The last gear and the output shaft of a servo are one part, 20,000 a year, driven 3.2 to 1 by a steel pinion of 10 teeth, module 0.5, shift +0.4, at 10.5 mm centres, with its teeth at z 0.1 to 4.4 from the gear's underside. The pinion's own wheel, 14.3 mm across at z 4.4 to 6.4, leaves the shaft a radius of 3.35 mm there. The part runs in bearings of 4 mm bore at z -5.7 to -3.2 and 6 mm bore at z 6.8 to 9.8, passes a 6 x 0.6 mm seal in a 7 mm seat at z 10.3, ends at z 14.7 in the standard 25-tooth, 5.9 mm servo spline with an M2.5 screw, and turns a sensor through a 1.93 mm slot at z -7.9 to -6. Fixed shoulders at radius 4.9 to 7.2 mm, z -3.2 to -0.3, leave a 214 degree gap for 95 degrees of travel each way, and in mid-travel the sensor's slot lies square to the middle of this gap; stall brings 1.35 N m and a 180 N side pull at z 16.9.

Gear, spline, stop and sensor drive on one axis would need many machining set-ups. Metal injection moulding forms them together in 42CrMo4. The teeth see about 1,600 MPa at stall, so they are induction-hardened.

The wheel has 32 teeth and is 4 mm thick. It is hollowed to a 1.6 mm web and a rim of about 1.4 mm, which keeps these two even for sintering. The neck beside them stays solid and 6.4 mm thick, four times the web, and takes longer to debind and sinter, so the wheel's run-out is to be checked on the first parts. A lug 24 degrees wide hangs 2.9 mm below the wheel as the stop.

The journals are ground to 5.995 and 3.995 mm for the bearings. At the upper one the side pull bends the shaft with 180 x 8.6 = 1,550 N mm, or about 75 MPa beside the screw hole.

The seal has to slide over the spline. Its bore starts at 5.8 mm, so the spline's end and the run-out of its grooves are ramps of 20 degrees, and the lower ramp is rounded into the journal. The lower end is a 2 mm tang with a lead-in, gripped by the sensor's slot.

The model, in FreeCAD:

```python
"""Output gear. DECK_TOP, SPLINE_TOP and the heights in _Z count from the servo's underside; the part's own origin lies in the gear's underside."""

import math
import FreeCAD as App
import Part
from FreeCAD import Vector

DRAFT, SLIP, LEAD_IN, EDGE = 0.6, 0.05, 0.3, 0.1
OUTPUT_MESH = (0.5, 10, 32, 0.02)
SHIFT = 0.4
PRESSURE_ANGLE = 20
DECK_TOP = 23
OUTPUT_Z = 26.2
UPPER_BEARING, LOWER_BEARING = (6, 12, 3), (4, 9, 2.5)  # MR126 and 618/4: bore, outside, width
BEARING_Z, LOWER_BEARING_Z = 33, DECK_TOP - LOWER_BEARING[2]
BEARING_SLIP = 0.005
END_PLAY = 0.15
OUTPUT_WHEEL_T, WEB_T, RIM_D, NECK_D, SHANK_D, ROOT_FILLET = 4, 1.6, 11.6, 6.4, 5.1, 0.5
SPLINE_D, SPLINE_ROOT_D, SPLINE_TEETH, SPLINE_MODULE, SPLINE_ANGLE, SPLINE_L, SPLINE_TOP = 5.9, 5.2, 25, 0.22, 30, 3.5, 40.9  # the 25-tooth servo spline
RAMP_ANGLE, RAMP_Z, RAMP_R = 20, 36.9, 0.5  # the shaft seal's lead-in to ISO 3601-2: angle, height of its foot on the upper journal, radius there
HORN_SCREW_D = 2.5
HORN_TAP_DEPTH = 7.5
TANG_D, TANG_T, TANG_L = 3.7, 2, 2
LUG_IN_R, LUG_OUT_R, LUG_ANGLE, LUG_H = 4.7, 7, 24, 2.9


def polar(radius, angle):
    return Vector(radius * math.cos(angle), radius * math.sin(angle), 0)


def tip_diameter(module, teeth, shift):
    return module * (teeth + 2 + 2 * shift)


def root_diameter(module, teeth, shift):
    return module * (teeth - 2.5 + 2 * shift)


def toothed(module, teeth, shift, tip_d=None, root_d=None, backlash=0, pressure_angle=PRESSURE_ANGLE):
    """The outline of an involute gear, with a tooth on +X."""
    alpha = math.radians(pressure_angle)
    base = module * teeth / 2 * math.cos(alpha)
    tip, root = (tip_d or tip_diameter(module, teeth, shift)) / 2, (root_d or root_diameter(module, teeth, shift)) / 2
    thickness = module * (math.pi / 2 + 2 * shift * math.tan(alpha)) - backlash

    def half_tooth(radius):
        roll = math.acos(min(base / radius, 1))
        return thickness / (module * teeth) + math.tan(alpha) - alpha - math.tan(roll) + roll

    foot = root if root_d else root + 0.25 * module  # the wheel's root is rounded
    radii, pitch = (foot, (max(foot, base) + tip) / 2, tip), 2 * math.pi / teeth
    edges = []
    for k in range(teeth):
        rising = [polar(r, k * pitch - half_tooth(r)) for r in radii]
        falling = [polar(r, k * pitch + half_tooth(r)) for r in reversed(radii)]
        edges += [
            Part.Arc(*rising).toShape(),
            Part.Arc(rising[-1], polar(tip, k * pitch), falling[0]).toShape(),
            Part.Arc(*falling).toShape(),
            Part.Arc(falling[-1], polar(root, (k + 0.5) * pitch), polar(foot, (k + 1) * pitch - half_tooth(foot))).toShape(),
        ]
    return Part.Wire(edges)


def wheel_section(mesh):
    module, _, teeth, backlash = mesh
    return Part.Face(toothed(module, teeth, -SHIFT, backlash=backlash))


def sector(inner_r, outer_r, angle, height):
    """Part of a ring about the origin, with its middle on +Y."""
    outer = Part.makeCylinder(outer_r, height, Vector(0, 0, 0), Vector(0, 0, 1), angle)
    ring = outer.cut(Part.makeCylinder(inner_r, height))
    return ring.rotated(Vector(0, 0, 0), Vector(0, 0, 1), 90 - angle / 2)


def turned(points):
    """A solid of revolution about Z, from the (radius, height) corners of half its section."""
    corners = [Vector(r, 0, z) for r, z in points]
    face = Part.Face(Part.makePolygon(corners + corners[:1]))
    return face.revolve(Vector(0, 0, 0), Vector(0, 0, 1), 360)


def drilled(diameter, depth):
    """Half the section of a drilled hole that goes up from the origin, with its point."""
    return [(0, 0), (diameter / 2, 0), (diameter / 2, depth), (0, depth + diameter / 2 / math.tan(math.radians(59)))]


def spline(run_out=0):
    """The 25-tooth servo spline, standing on z = 0, with its run-out below, and drafted."""
    sections = []
    for z in (-run_out, SPLINE_L):
        less = 2 * z * math.tan(math.radians(DRAFT))
        section = toothed(SPLINE_MODULE, SPLINE_TEETH, 0, SPLINE_D - less, SPLINE_ROOT_D - less, less, SPLINE_ANGLE)
        sections.append(section.translated(Vector(0, 0, z)))
    return Part.makeLoft(sections, True, True)


def output_body():
    """The output gear without its screw hole; its origin lies in the wheel's underside."""
    top, seat_z, shoulder_z, end_z = (z - OUTPUT_Z for z in (SPLINE_TOP, BEARING_Z - END_PLAY, DECK_TOP, LOWER_BEARING_Z - EDGE))
    upper, lower = ((size[0] - BEARING_SLIP) / 2 for size in (UPPER_BEARING, LOWER_BEARING))
    ramp_z, slope = RAMP_Z - OUTPUT_Z, math.tan(math.radians(RAMP_ANGLE))

    wheel = wheel_section(OUTPUT_MESH).extrude(Vector(0, 0, OUTPUT_WHEEL_T))
    wheel = wheel.cut(Part.makeCylinder(RIM_D / 2, OUTPUT_WHEEL_T, Vector(0, 0, WEB_T)))
    teeth = spline(run_out=top - SPLINE_L - ramp_z).translated(Vector(0, 0, top - SPLINE_L))
    # the spline's end leads the shaft seal on to its crests
    teeth = teeth.cut(turned([(SPLINE_D / 2 - LEAD_IN, top), (SPLINE_D / 2 + EDGE, top - (LEAD_IN + EDGE) / slope), (SPLINE_D / 2 + EDGE, top)]))

    # neck, upper journal and the seal's ramp, on which the spline's grooves run out; shank, lower journal and the stub for the tang
    ramp_top = ramp_z + (upper - SPLINE_ROOT_D / 2 + EDGE) / slope
    upper_shaft = turned([(0, WEB_T), (NECK_D / 2 + SLIP, WEB_T), (NECK_D / 2, seat_z), (upper, seat_z),
                          (upper, ramp_z), (SPLINE_ROOT_D / 2 - EDGE, ramp_top), (0, ramp_top)])
    ramp_foot = [e for e in upper_shaft.Edges if len(e.Vertexes) == 1 and abs(e.CenterOfMass.z - ramp_z) < 0.001]
    upper_shaft = upper_shaft.makeFillet(RAMP_R, ramp_foot)
    lower_shaft = turned([(0, end_z - TANG_L), (TANG_D / 2 - LEAD_IN, end_z - TANG_L), (TANG_D / 2, end_z - TANG_L + LEAD_IN), (TANG_D / 2, end_z), (lower, end_z + LEAD_IN),
                          (lower, shoulder_z), (SHANK_D / 2, shoulder_z), (SHANK_D / 2 + SLIP, 0), (0, 0)])
    body = wheel.multiFuse([teeth, upper_shaft, lower_shaft]).removeSplitter()

    roots = [e for e in body.Edges if len(e.Vertexes) == 1 and -0.01 < e.CenterOfMass.z < WEB_T + 0.01]
    body = body.makeFillet(ROOT_FILLET, roots)
    lug = sector(LUG_IN_R, LUG_OUT_R, LUG_ANGLE, LUG_H).translated(Vector(0, 0, -LUG_H))
    body = body.fuse(lug).removeSplitter()

    # the tang's flats, with their lead-in
    corners = [(TANG_T / 2 - LEAD_IN, end_z - TANG_L), (TANG_D, end_z - TANG_L), (TANG_D, end_z), (TANG_T / 2, end_z), (TANG_T / 2, end_z - TANG_L + LEAD_IN)]
    outline = Part.makePolygon([Vector(-TANG_D, y, z) for y, z in corners + corners[:1]])
    flat = Part.Face(outline).extrude(Vector(2 * TANG_D, 0, 0))
    return body.cut(flat).cut(flat.mirror(Vector(0, 0, 0), Vector(0, 1, 0)))


screw_hole = turned([(r, SPLINE_TOP - OUTPUT_Z - z) for r, z in reversed(drilled(HORN_SCREW_D, HORN_TAP_DEPTH))])

result = output_body().cut(screw_hole)
Part.show(result)
```
